- A silver ring at the root of a toy gorilla's arm. It hides the gap where the arm enters the chest; it carries no load.
- Distances run outward from the shoulder's hinge.
- The arm there is a beam 20 wide and 12 high, centred on the hinge's height. Small lugs above and below it, 7.2 from its middle, end at 14.9 mm and can stop a part pushed on from outside.
- The chest's side stands at 9.5 mm.
- The arm swings 45 degrees down, into a pocket in the chest that is 28.6 mm long and centred on the arm.
- It must look the same on left and right arms, stay put in a 1 m fall, and keep its metallic finish in children's hands.
- 200,000 a year.

A trim part with a metallic finish points to ABS, which takes paint well. It is moulded as a shallow cup with its open side to the chest, so it hides the arm's root at a wall of only 1.1 mm.

At 27 mm across it keeps 0.8 mm from each end of the pocket. It runs from 10 to 16 mm from the hinge: clear of the chest by 0.5 in flight, with its face plate resting on the lugs at 14.9.

The arm passes through a rectangular hole, 20.2 by 12.2 mm, with two crush ribs on each long side, which grip the beam without a screw. A plain hole can't be relied on for that: collar and arm each scatter by about 0.05 either way in moulding, so a height of 11.96 mm, 0.04 tight, would run from 0.14 tight to 0.06 loose, and a loose collar slides outward off its lugs in a fall. In the width, 0.05 of play could vanish in the same way; 0.2 keeps at least 0.1. At most the collar then sits 0.15 off its middle, 0.65 mm from the pocket's end.

The ribs are 0.25 high and leave 11.7 mm between their tips. They stand 4.3 mm to either side of the hole's middle, so that on either arm one pair presses where the beam's upright web backs it; the thin flange beside the web would give way. Over the web they are 0.3 tight, and 0.2 to 0.4 with the scatter. Their ends toward the chest slope, to let the arm in.

By estimate that holds in a fall. The collar weighs 0.8 g, and a fall from 1 m that stops within 2 mm pulls at it with 500 times its weight, 3.9 N. Each rib over the web is flattened by at least 0.1 mm, over 0.6 by 0.75 mm; at 40 N/mm2 that presses with 18 N, and with 9 N if creep takes half. Two such ribs hold 5.4 N at a friction of 0.3.

About 1.4 mm remains between the hole's corners and the rim. The outer edge is rounded with 1.4 mm.

It is symmetrical, so one mould serves both arms.

CAD program (FreeCAD, mm):

```python
"""Collar. Its z runs outward along the arm, from the open rim at z = 0, which lies 10 mm from the hinge."""

import FreeCAD as App
import Part
from FreeCAD import Vector

ARM_BLOCK = (20, 12)
COLLAR_D, COLLAR_FROM, COLLAR_TO, COLLAR_WALL = 27, 10, 16, 1.1
HOLE_PLAY, RIB_AT, RIB_R, RIB_HIGH = 0.2, 4.3, 0.5, 0.25  # crush ribs, one pair of which lies over the arm's web

r, length = COLLAR_D / 2, COLLAR_TO - COLLAR_FROM


def rounded_cone(r_bottom, r_top, height, radius):
    cone = Part.makeCone(r_bottom, r_top, height)
    return cone.makeFillet(radius, [e for e in cone.Edges if abs(e.CenterOfMass.z - height) < 0.01])


def rectangle(x_size, y_size, z):
    x, y = x_size / 2, y_size / 2
    return Part.makePolygon([Vector(-x, -y, z), Vector(x, -y, z), Vector(x, y, z), Vector(-x, y, z), Vector(-x, -y, z)])


collar = rounded_cone(r, r - 0.3, length, 1.4)
collar = collar.cut(rounded_cone(r - COLLAR_WALL, r - 0.3 - COLLAR_WALL, length - COLLAR_WALL, 0.5))

# the arm's hole, with two crush ribs on each long side
hole_x, hole_y = ARM_BLOCK[0] + HOLE_PLAY, ARM_BLOCK[1] + HOLE_PLAY
hole = Part.makeBox(hole_x, hole_y, 10, Vector(-hole_x / 2, -hole_y / 2, 0))
rib_y = hole_y / 2 + RIB_R - RIB_HIGH
for x in (-RIB_AT, RIB_AT):
    for y in (-rib_y, rib_y):
        hole = hole.cut(Part.makeCylinder(RIB_R, 10, Vector(x, y, 0)))
collar = collar.cut(hole)

# the ribs' lead-in, on the side where the arm enters
lead_x, lead_y, lead_z = 2 * RIB_AT + 3, hole_y + 0.2, length - COLLAR_WALL
lead_in = Part.makeLoft([rectangle(lead_x, lead_y, lead_z),
                         rectangle(lead_x - 2 * 0.4, lead_y - 2 * 0.4, lead_z + 0.4)], True, True)
collar = collar.cut(lead_in)

result = collar
Part.show(result)
```
